The underside of a robot's cast base is open to its wiring, and needs a removable lid. The datum is the swing axis, x forward. The opening is round at the front, 218 mm in radius, and continues to the rear as a box 302 mm wide that ends at x = −330; the wall around it is about 15 mm wide. At each rear foot a rib, 17 mm in radius about x = −92, y = ±200, widens the wall inward. M5 threads lie at 225 mm radius at 30, 90, 270 and 330°, and at x = −200 and −320, y = ±158. Feet stand beside it, in front from x = 238 and at the rear from x = −170 to −98 beyond y = ±200. The wall's face is 10 mm above the feet's, and the base must still stand on a flat floor. A 2 mm foam sheet, pressed to 1.4 mm, seals the joint against mist. It carries no load. Annual quantity: 1,000.

Nothing loads this lid, and height is short. With foam at 1.4 mm, a 2 mm sheet and 5 mm screw heads, 1.6 mm stays free above the floor. I laser-cut it flat from DC01 and zinc plate it against the mist.

The front edge follows the drum at about 232 mm, which covers all but 1 mm of the wall and misses the front foot by 6 mm. Toward the rear feet the outline steps in and leaves 4 mm in front of them and 2 mm beside them. The sides run at y = ±165, so the foam gets 14 mm of wall there. Eight 5.5 mm holes match the threads.

At the rear, sheet and foam end at x = −344. If they ended level with the opening, at x = −330, the foam would find no wall to press on between the last two screws, and mist could creep in across the box's full 302 mm. The further 14 mm give the foam 14 mm of wall there too, and the lid still ends 1 mm inside the base's rear face.

CAD program (build123d, mm):

```python
"""Bottom plate."""

import math
from typing import NamedTuple
from build123d import *

BOTTOM_T = 2
Z = Vector(0, 0, 1)


def spot(axis, level, u=0, v=0):
    """The point at a level along an axis; u and v are the other two coordinates, in the order x, y, z."""
    return Vector(level, u, v) if axis.X else Vector(u, level, v) if axis.Y else Vector(u, v, level)


def polar(r, angle, centre=(0, 0)):
    return centre[0] + r * math.cos(math.radians(angle)), centre[1] + r * math.sin(math.radians(angle))


def ring(r, angles, centre=(0, 0)):
    return [polar(r, a, centre) for a in angles]


def outline(axis, level, corners):
    """A face across an axis, from corners (u, v) or (u, v, radius)."""
    points = [spot(axis, level, *c[:2]) for c in corners]
    ends, edges = [], []
    for k, (p, c) in enumerate(zip(points, corners)):
        r = c[2] if len(c) > 2 else 0
        a, b = (points[k - 1] - p).normalized(), (points[(k + 1) % len(points)] - p).normalized()
        half = math.radians(a.get_angle(b)) / 2
        ends.append((p + a * (r / math.tan(half)), p + b * (r / math.tan(half)), r and p + (a + b).normalized() * (r / math.sin(half) - r)))
    for k, (start, end, middle) in enumerate(ends):
        if (start - end).length > 1e-6:
            edges.append(Edge.make_three_point_arc(start, middle, end))
        if (end - ends[(k + 1) % len(ends)][0]).length > 1e-6:
            edges.append(Edge.make_line(end, ends[(k + 1) % len(ends)][0]))
    return Face(Wire(edges))


def cut(*solids):
    add(list(solids), mode=Mode.SUBTRACT)


def machine(features):
    for out in dict.fromkeys(tuple(feature.out) for feature in features):
        cut(*[solid for feature in features if tuple(feature.out) == out for solid in feature.solids()])


class Plate(NamedTuple):
    """A flat piece from z = 0 up: its outline, cut holes (u, v, d), windows, and what is drilled afterwards."""
    t: float
    corners: list
    holes: list = []
    windows: list = []
    features: list = []


def sized(points, d):
    return [(*p, d) for p in points]


BOTTOM_SCREWS = ring(225, (30, 90, 270, 330)) + [(x, y) for x in (-200, -320) for y in (-158, 158)]
BOTTOM_HALF = [(232, 232, 231), (-48, 232, 100), (-94, 212, 4), (-94, 198, 4), (-121, 198, 10), (-163, 165, 10), (-344, 165, 10)]  # the rear edge lies on the wall, 14 behind the opening
BOTTOM_PLATE = Plate(BOTTOM_T, BOTTOM_HALF + [(x, -y, r) for x, y, r in BOTTOM_HALF[::-1]], sized(BOTTOM_SCREWS, 5.5))
piece = BOTTOM_PLATE

with BuildPart() as part:
    with BuildSketch():
        add(outline(Z, 0, piece.corners))
        for window in piece.windows:
            add(outline(Z, 0, window), mode=Mode.SUBTRACT)
        for u, v, d in piece.holes:
            with Locations((u, v)):
                Circle(d / 2, mode=Mode.SUBTRACT)
    extrude(amount=piece.t, dir=Z)
    machine(piece.features)

result = part.part
```
